This is the front half of a toddler's push-along toy body, for dry indoor use, 30,000 a year; the rear half meets it at y = 0 (floor z = 0, forwards −y), and its six screw tubes seat at y = −18, at x, z of ±22, 84; ±37, 52.5; ±36, 14. The halves share a 3 mm axle at z = 22, 44 mm wheels outboard of x = ±57 with 7.5 mm hubs that reach in to x = ±46.25, 12 mm shoulder pegs at z = 88.5, each with a 23 mm flange and a friction ring inside the wall, and a 20 mm neck spigot centred on y = 4, whose friction ring bears upwards at z = 91, under a 54 mm neck that starts at z = 95.5. They also share a roller carrier in the floor, 16 × 53 mm, whose 27 × 20 mm wings slide into rails at z = 3.8 to 5.3. In front sits a rounded-square frame, 85.5 mm across at its back (y = −28) and centred on z = 52.5, and inside it four 3.6 mm legs with 2 mm pins, at 34 mm radius and 45, 135, 225 and 300 degrees from +x, bring a 110 N push; a 60 × 42 mm circuit board lies behind, its front at y = −17.6. Screws of 2.3 mm, driven from behind, hold the frame at x = ±35.9, z = 52.5 ± 20.7, and the board at x = ±26, z = 52.5 ± 17; the rear half's are 2.6 mm.

Everything enters from the front or from behind, so the shell is one ABS moulding that opens along y, with 2 mm walls and 0.6 degrees of draft.

A tub sunk into the chest takes the frame, with about 0.2 mm a side at its floor. That floor is 1.7 mm thick. The legs bear round 2.4 mm pin holes: 110 N on 4 × 5.65 mm² is 4.9 MPa. A 52 mm hole in the middle leaves room for what the frame carries behind it.

Six posts of 5.4 mm reach back to y = −18 for the rear half's screws, and four smaller ones carry the board. Half-saddles of 3.2 mm bore hold the axle, and half of a 2 mm plate holds the neck. Ramps under that plate ride up on the friction ring as the halves close; a square edge would catch it. A lip 1.2 mm long locates the rear half, and is left off where ribs reach the seam.

The part in CadQuery (millimetres):

```python
"""Body front."""

import math
import cadquery as cq

WALL, THIN, RIB = 2, 1.7, 1.3  # shells, inner walls, and ribs at their tips
DRAFT = 0.6
SLOPE = math.tan(math.radians(DRAFT))
LAP = 1.2
LIP_IN = 1.05
PLAY, LEAD_IN = 0.25, 0.3  # round pieces that move in a shell; on bores and spigots
SIDES = (-1, 1)
FAR = 80  # beyond any shell
SHELL_PILOT = 2.1
SHELL_BOSS = 5.4
SMALL_PILOT = 1.8
SMALL_HOLE = 2.6
SMALL_BOSS = 4.6
SCREW_LENGTH = 8
TORSO_HALF_W = (55.5, 50, 37.5)
TORSO_FRONT = (46, 39.5, 39)
TORSO_FULLNESS = 3.6  # 2 is an ellipse, 6 nearly square
TORSO_TOP, TORSO_EDGE_R = 104, 8
SADDLE_R = 85  # the top rises toward the shoulders
CHEST_DROP, CHEST_RUN = 6, 11
FLOOR_Z, FLOOR_EDGE_R = 1.5, 1.2
TORSO_RUN_ON = 6  # each half's skin runs on past the seam, and is trimmed
POD_X, POD_FACE_R = 69, 24.5
POD_BEVEL_X, POD_BEVEL_R, POD_EDGE_R = 63.5, 31.5, 3.5
POD_ROOT_X, POD_ROOT_R, POD_BLEND = 40, 34.5, 3
SHOULDER_Z = 88.5
STUB_R, STUB_X, STUB_ROOT_X, STUB_BLEND = 14.5, 48.5, 30, 1.5
BODY_SCREWS = [(s * x, z) for x, z in ((22, 84), (37, 52.5), (36, 14)) for s in SIDES]
BODY_SCREW_Y = -18  # where posts and tubes meet
WHEEL_R = 22
WHEEL_SLOT_HALF = 13
DISH_R = 20.5
AXLE_Z = WHEEL_R
WHEEL_INNER_X = 57
WELL_X, SADDLE_X = 54.5, 46
HUB_D = 7.5
AXLE_BEARING = 3.2
CARRIER_HALF_W = 8
CARRIER_HALF_L = 26.5
WING_X, WING_HALF_L, WING_Z = 13.5, 10, (3.8, 5.3)
HEAD_Y = 4
NECK_R = 27
NECK_FLOOR_Z, NECK_TOP_Z = 95.5, 120
SPIGOT_R = 10
NECK_FLANGE_R = 12.5
COLLAR_Z, COLLAR_HALF_W, COLLAR_WEB_Z = (91, 93), 17, 84
RING_CORD = 2
RAMP_H, RAMP_L, BORE_RAMP_ANGLE = 0.5, 3, 30  # lead-ins that press the neck's ring down as the shells close
BOARD_T = 1.6
BELLY_Z = 52.5
FRAME_HALF = 42.5
FRAME_FULLNESS = 2.3
BELLY_FLOOR_Y, BELLY_HOLE_D = -28, 52
FRAME_SCREW_HALF, FRAME_SCREW_ANGLE = 40, 30
LEG_R = 34
LEG_PIN_D = 2
LEG_ANGLES = (45, 135, 225, 300)
MAIN_Y = -16
MAIN_SCREW_X, MAIN_SCREW_Z = 26, 17
PEG_D = 12
PEG_NOTCH_R = 9
PEG_FLANGE_T = 3
STOP_W = 3
PEG_BACK_X, PEG_BACK_LOW = STUB_X - WALL - RING_CORD - PEG_FLANGE_T - 0.1, 3  # the wall behind the peg leaves room for the ring unsqueezed


def block(x0, x1, y0, y1, z0, z1):
    return cq.Workplane("XY", origin=(x0, y0, z0)).box(x1 - x0, y1 - y0, z1 - z0, centered=False)


def beyond(origin, normal):
    """Everything on the side of a plane that its normal points to."""
    plane = cq.Plane(origin=origin, normal=normal)
    return cq.Workplane(plane).box(6 * FAR, 6 * FAR, 4 * FAR, centered=(True, True, False))


def rib(x0, x1, z0, z1, tip, root):
    """A rib or pocket along y: these sizes at its tip, growing by the draft toward its root."""
    w, h, run = x1 - x0, z1 - z0, abs(root - tip)
    low, high = (0, run * SLOPE) if tip < root else (run * SLOPE, 0)
    return cq.Workplane("XY", origin=(x0 - low, min(tip, root), z0 - low)).wedge(
        w + 2 * low, run, h + 2 * low, low - high, low - high, w + low + high, h + low + high, centered=False)


def boss(x, z, d, tip, root):
    """A boss toward the front: d at its tip, growing by the draft toward its root."""
    length = tip - root
    return cq.Workplane(obj=cq.Solid.makeCone(
        d / 2, d / 2 + length * SLOPE, length, cq.Vector(x, tip, z), cq.Vector(0, -1, 0)))


def across(y, z, d, x0, x1):
    """A cylinder along x."""
    return cq.Workplane("YZ", origin=(x0, y, z)).circle(d / 2).extrude(x1 - x0)


def pilot(x, z, d, mouth, end):
    """A cored hole for a thread-forming screw along y, with a lead-in: d where the thread grips, narrowing by the draft."""
    r, deep = (lambda at: d / 2 + SLOPE * (SCREW_LENGTH / 2 - at)), mouth - end
    return (
        cq.Workplane("XY", origin=(x, mouth, z))
        .polyline([(0, 0), (r(0) + LEAD_IN, 0), (r(LEAD_IN), -LEAD_IN), (r(deep), -deep), (0, -deep)])
        .close()
        .revolve(360, (0, 0, 0), (0, 1, 0))
    )


def ramp(half_w, z):
    """The lead-in under the edge of the neck's plate, which parts at y = HEAD_Y."""
    return (
        cq.Workplane("YZ", origin=(-half_w, HEAD_Y, z))
        .polyline([(0, RAMP_H), (-2 * RAMP_L, -RAMP_H), (0, -RAMP_H)])
        .close()
        .extrude(2 * half_w)
    )


def lap(hull, length):
    """A half hull's face at the seam, drawn straight toward the rear."""
    seam = hull.faces(">Y").val().translate(cq.Vector(0, -LAP / 2, 0))
    return cq.Workplane(obj=cq.Solid.extrudeLinear(seam, cq.Vector(0, length + LAP / 2, 0)))


def polar(radius, degrees):
    return radius * math.cos(math.radians(degrees)), radius * math.sin(math.radians(degrees))


def oval(half_w, half_h, fullness, turn):
    """The point of a superellipse in the direction turn."""
    c, s = math.cos(turn), math.sin(turn)
    r = (abs(c) ** fullness + abs(s) ** fullness) ** (-1 / fullness)
    return half_w * r * c, half_h * r * s


def spaced(points, count, bend):
    """Places along a fine outline at even steps, where a radian of turn counts as the length bend."""
    ways = [b - a for a, b in zip(points, points[1:])]
    run = [0]
    for a, b in zip([ways[0], *ways], ways):
        run.append(run[-1] + b.Length + bend * a.getAngle(b))
    places = []
    for k in range(count + 1):
        s = run[-1] * k / count
        i = sum(at <= s for at in run[:-1]) - 1
        places.append(points[i] + ways[i] * ((s - run[i]) / (run[i + 1] - run[i])))
    return places


def set_in(grid, wall):
    """Rings of points, each moved inward by wall, square to the surface that they lie on."""
    rings = []
    for k, ring in enumerate(grid):
        before, after = grid[max(k - 1, 0)], grid[min(k + 1, len(grid) - 1)]
        moved = []
        for i, p in enumerate(ring):
            along = ring[min(i + 1, len(ring) - 1)] - ring[max(i - 1, 0)]
            moved.append(p - along.cross(after[i] - before[i]).normalized() * wall)
        rings.append(moved)
    return rings


def levelled(points):
    level = sum(p.z for p in points) / len(points)
    return [cq.Vector(p.x, p.y, level) for p in points]


def rings_of(shares, reaches):
    """For each ring of a skin: its share of the side, its angle round the edge, and how far it reaches in over the end."""
    return [(s, 0, 0) for s in shares] + [(1, math.radians(a), 0) for a in range(18, 91, 18)] + [(1, math.pi / 2, d) for d in reaches]


def parabola(sizes, share):
    low, mid, top = sizes
    return low + (4 * mid - 3 * low - top) * share + (2 * low - 4 * mid + 2 * top) * share**2


def torso_top(x, y):
    """The height of the torso's top: a saddle between the shoulders that falls toward the chest."""
    fall = CHEST_DROP * y * y / (y * y + CHEST_RUN**2)
    return TORSO_TOP + x * x / (2 * SADDLE_R) - fall * (y > 0) - 0.03 * y


def torso_skin(wall):
    """The front half of the torso's outside, set in by wall: rounded squares that taper from floor to shoulders, and roll in over the top."""
    outline = [cq.Vector(*oval(1, 1, TORSO_FULLNESS, math.radians(a))) for a in range(181)]
    plan = [cq.Vector(-1, -0.15), *reversed(spaced(outline, 20, 0.4)), cq.Vector(1, -0.15)]
    grid = []
    for share, turn, reach in rings_of((-0.2, -0.05, 0.1, 0.25, 0.4, 0.54, 0.66, 0.76, 0.84, 0.91, 0.96, 1), (2.5, 5.5, 9, 13)):
        up = share + math.sin(turn) * TORSO_EDGE_R / TORSO_TOP
        inset = TORSO_EDGE_R * (1 - math.cos(turn)) + reach
        half_w, depth = parabola(TORSO_HALF_W, up) - inset, parabola(TORSO_FRONT, up) - inset
        level = (reach / 13) ** 4
        ring = []
        for p in plan:
            x, y = half_w * p.x * (1 - 0.015 * p.y), depth * p.y
            top = torso_top(x, y) * (1 - level) + (TORSO_TOP - WALL) * level
            ring.append(cq.Vector(x, -y, share * (top - TORSO_EDGE_R) + TORSO_EDGE_R * math.sin(turn)))
        grid.append(ring)
    rings = set_in(grid, wall)
    for ring in rings:
        for i in (0, -1):
            ring[i] = cq.Vector(ring[i].x, TORSO_RUN_ON, ring[i].z)
    flank = cq.Face.makeSplineApprox([levelled(rings[0]), *rings[1:-1], levelled(rings[-1])], tol=0.002, minDeg=3)
    low, left, right, high = sorted(flank.Edges(), key=lambda e: e.Center().z)
    chords = [cq.Edge.makeLine(e.startPoint(), e.endPoint()) for e in (low, high)]
    outlines = [[low, chords[0]], [high, chords[1]], [chords[0], left, chords[1], right]]
    ends = [cq.Face.makeFromWires(cq.Wire.assembleEdges(edges)) for edges in outlines]
    return cq.Workplane(obj=cq.Solid.makeSolid(cq.Shell.makeShell([flank, *ends])))


def torso_hull(wall, past=0):
    """The front half of the torso with its wheel pods and shoulder stubs, set in by wall, and run on past the seam."""
    bevel = (POD_BEVEL_X - 0.4 * wall, POD_BEVEL_R - wall)
    profile = (
        cq.Sketch()
        .polygon([(POD_ROOT_X, 0), (POD_ROOT_X, POD_ROOT_R - wall), bevel,
                  (POD_X - 0.5 - 0.7 * wall, POD_FACE_R - 0.8 * wall), (POD_X + 0.3 - wall, DISH_R - wall),
                  (POD_X + 0.3 - wall, 0), (POD_ROOT_X, 0)])
        .vertices(cq.selectors.NearestToPointSelector((*bevel, 0)))
        .fillet(POD_EDGE_R - wall)
    )
    pod = cq.Workplane("XY", origin=(0, 0, AXLE_Z)).placeSketch(profile).revolve(360, (0, 0, 0), (1, 0, 0))
    stub = across(0, SHOULDER_Z, 2 * (STUB_R - wall), STUB_ROOT_X, STUB_X + 1)
    stub = stub.intersect(beyond((STUB_X - wall, 0, 0), (-1, SLOPE, 0)))
    kept = block(-FAR, FAR, past - FAR, past, -FAR, 3 * FAR).intersect(beyond((0, 0, FLOOR_Z + wall), (0, SLOPE, 1)))
    hull = torso_skin(wall).intersect(kept).union(pod.union(stub).intersect(kept).mirror("YZ", union=True))
    if wall:
        return hull

    def flank(low, high):
        skin = max(hull.faces("%BSPLINE").vals(), key=lambda f: f.Area())
        return [e for e in skin.Edges()
                if abs(e.Center().x) > STUB_ROOT_X and abs(e.Center().y) > WALL and low < e.Center().z < high]

    hull = hull.newObject(flank(AXLE_Z, AXLE_Z + POD_ROOT_R)).fillet(POD_BLEND)
    hull = hull.newObject(flank(SHOULDER_Z - STUB_R, TORSO_TOP)).fillet(STUB_BLEND)
    rim = [e for e in hull.faces("<Z").edges().vals() if abs(e.Center().y) > WALL and abs(e.Center().x) < POD_BEVEL_X]
    return hull.newObject(rim).fillet(FLOOR_EDGE_R)


def belly_wire(half, y):
    spots = [oval(half, half, FRAME_FULLNESS, math.radians(a)) for a in range(-90, 270, 10)]
    count = len(spots)
    ring = cq.Edge.makeSpline([cq.Vector(x, y, BELLY_Z + z) for x, z in spots], periodic=True, parameters=list(range(count + 1)))
    return cq.Wire.assembleEdges([ring.trim(0, count / 2), ring.trim(count / 2, count)])


def belly_prism(half, tip, root):
    """The belly's rounded square along y: half wide at its tip, growing toward its root."""
    wires = [belly_wire(half, tip), belly_wire(half + abs(root - tip) * SLOPE, root)]
    return cq.Workplane(obj=cq.Solid.makeLoft(wires, True))


FRAME_SCREW_X, FRAME_SCREW_Z = oval(FRAME_SCREW_HALF, FRAME_SCREW_HALF, FRAME_FULLNESS, math.radians(FRAME_SCREW_ANGLE))
FRAME_SCREWS = [(s * FRAME_SCREW_X, BELLY_Z + t * FRAME_SCREW_Z) for s in SIDES for t in SIDES]
LEGS = [(x, BELLY_Z + z) for x, z in (polar(LEG_R, a) for a in LEG_ANGLES)]
MAIN_SCREWS = [(s * MAIN_SCREW_X, BELLY_Z + t * MAIN_SCREW_Z) for s in SIDES for t in SIDES]
BELLY_POCKET_HALF, BELLY_BACK_Y = FRAME_HALF + 0.4, BELLY_FLOOR_Y + THIN


def peg_backing():
    """A wall across the shoulder's stub, with a lead-in; it holds the peg while the arm is pushed on and screwed."""
    wall = rib(PEG_BACK_X - RIB, PEG_BACK_X, SHOULDER_Z - PEG_BACK_LOW, SHOULDER_Z + STUB_R, -WALL, -STUB_R)
    return wall.intersect(beyond((PEG_BACK_X - RAMP_H, -WALL, 0), (-2, -1, 0)))


def body_ribs():
    """What the shell has inside: wheel wells, axle saddles, rails for the roller carrier, webs under the neck's collar, and the pegs' stops and backing."""
    end = -FAR * 0.6
    well = rib(WELL_X, WELL_X + RIB, 0, AXLE_Z + POD_BEVEL_R, 0, end).cut(across(0, AXLE_Z, HUB_D + 1, 0, POD_X))
    saddle = rib(SADDLE_X - RIB, SADDLE_X, 0, AXLE_Z + 5, 0, end).cut(across(0, AXLE_Z, AXLE_BEARING, 0, POD_X))
    drafted = (abs(end) - WING_HALF_L) * SLOPE
    groove = rib(0, WING_X + 0.15 - drafted, -1, WING_Z[1] + 0.1 - drafted, end, 1)
    rail = rib(WING_X - 1.3, WING_X + 1.8, 0, WING_Z[1] + 1.5, 0, end).cut(groove)
    web_x = NECK_FLANGE_R + 0.5
    web = rib(web_x, web_x + RIB, COLLAR_WEB_Z, COLLAR_Z[0] + 1, 0, BELLY_FLOOR_Y + 1)
    stop = rib(PEG_BACK_X - RIB / 2, STUB_X - 1, SHOULDER_Z - STOP_W / 2, SHOULDER_Z + STOP_W / 2, -(PEG_NOTCH_R + PLAY), -STUB_R)
    return well.union(saddle).union(rail).union(web).union(stop).union(peg_backing()).mirror("YZ", union=True)


def neck_collar():
    """The plate that the neck's spigot turns in, half in each shell; ramps under its bore and its seam ride up on the friction ring."""
    r, low, run = SPIGOT_R + 0.2, COLLAR_Z[0], 2 * RAMP_H / math.tan(math.radians(BORE_RAMP_ANGLE))
    bore = (
        cq.Workplane("YZ", origin=(0, HEAD_Y, 0))
        .polyline([(0, low - RAMP_H), (r + run, low - RAMP_H), (r, low + RAMP_H), (r, TORSO_TOP), (0, TORSO_TOP)])
        .close()
        .revolve(360, (0, 0, 0), (0, 1, 0))
    )
    collar = rib(-COLLAR_HALF_W, COLLAR_HALF_W, *COLLAR_Z, HEAD_Y, BELLY_FLOOR_Y + 1)
    return collar.cut(bore).cut(ramp(NECK_FLANGE_R, low))


def body_openings():
    """Notches in the seam, for neck, pegs, wheels and roller carrier."""
    neck = (
        cq.Workplane("XY", origin=(0, HEAD_Y, NECK_FLOOR_Z - 1))
        .circle(NECK_R + PLAY)
        .extrude(NECK_TOP_Z + FAR - NECK_FLOOR_Z + 1)
    )
    peg = across(0, SHOULDER_Z, PEG_D + 0.3, STUB_X - WALL - 0.5, 2 * FAR)
    wheel = across(0, AXLE_Z, 2 * (WHEEL_R + 0.4), WHEEL_INNER_X - 0.6, 2 * FAR)
    slot = rib(WHEEL_INNER_X - 0.7, 2 * FAR, -FAR, AXLE_Z - WHEEL_SLOT_HALF, -WHEEL_SLOT_HALF, 2 * LAP)
    carrier = rib(-CARRIER_HALF_W - 0.1, CARRIER_HALF_W + 0.1, -FAR, WING_Z[1], -(CARRIER_HALF_L + 0.2), 2 * LAP)
    return wheel.union(slot).union(peg).mirror("YZ", union=True).union(neck).union(carrier)


def lip_gaps():
    """The lip is left off where ribs reach the seam."""
    return (
        block(SADDLE_X - RIB - 0.4, FAR, -LAP, 2 * LAP, 0, FLOOR_Z + 2 * WALL)
        .union(block(WELL_X - 0.4, WELL_X + RIB + 0.4, -LAP, 2 * LAP, 0, SHOULDER_Z - STUB_R - 5))
        .mirror("YZ", union=True)
        .union(block(-WING_X - 2, WING_X + 2, -LAP, 2 * LAP, 0, AXLE_Z))
    )


def pilot_end(x, z, hull):
    """A pilot hole stops 1.5 short of the wall that its post stands on."""
    line = cq.Edge.makeLine(cq.Vector(x, -FAR, z), cq.Vector(x, 0, z))
    return min(v.Y for v in line.intersect(hull.val()).Vertices()) + 1.5


def make_body_front():
    """Its tub takes the belly frame; posts behind it carry the main board and the rear shell's screws."""
    inside = torso_hull(WALL, 2 * LAP)
    collar = neck_collar()

    room = inside.cut(belly_prism(BELLY_POCKET_HALF + THIN, BELLY_BACK_Y, -FAR * 0.7)).cut(body_ribs()).cut(collar)
    for x, z in BODY_SCREWS:
        room = room.cut(boss(x, z, SHELL_BOSS, BODY_SCREW_Y, BELLY_FLOOR_Y + 1 if z > AXLE_Z else -FAR * 0.6))
    for x, z in MAIN_SCREWS:
        room = room.cut(boss(x, z, SMALL_BOSS, MAIN_Y - BOARD_T, BELLY_FLOOR_Y + 1))

    lip = lap(torso_hull(LIP_IN), LAP).cut(lip_gaps())

    through = (
        cq.Workplane("XZ", origin=(0, BELLY_BACK_Y + 1, 0))
        .pushPoints([(0, BELLY_Z)]).circle(BELLY_HOLE_D / 2)
        .pushPoints(FRAME_SCREWS).circle(SMALL_HOLE / 2)
        .pushPoints(LEGS).circle((LEG_PIN_D + 0.4) / 2)
        .extrude(THIN + 2)
    )
    shell = (
        torso_hull(0)
        .union(lip)
        .cut(room)
        .union(collar.intersect(block(-FAR, FAR, 0, FAR, -FAR, 3 * FAR)))
        .cut(belly_prism(BELLY_POCKET_HALF, BELLY_FLOOR_Y, -FAR * 0.7))
        .cut(body_openings())
        .cut(through)
    )
    for x, z in BODY_SCREWS:
        end = BELLY_BACK_Y if z > AXLE_Z else pilot_end(x, z, inside)
        shell = shell.cut(pilot(x, z, SHELL_PILOT, BODY_SCREW_Y, end))
    for x, z in MAIN_SCREWS:
        shell = shell.cut(pilot(x, z, SMALL_PILOT, MAIN_Y - BOARD_T, BELLY_BACK_Y))
    return shell


result = make_body_front()
```
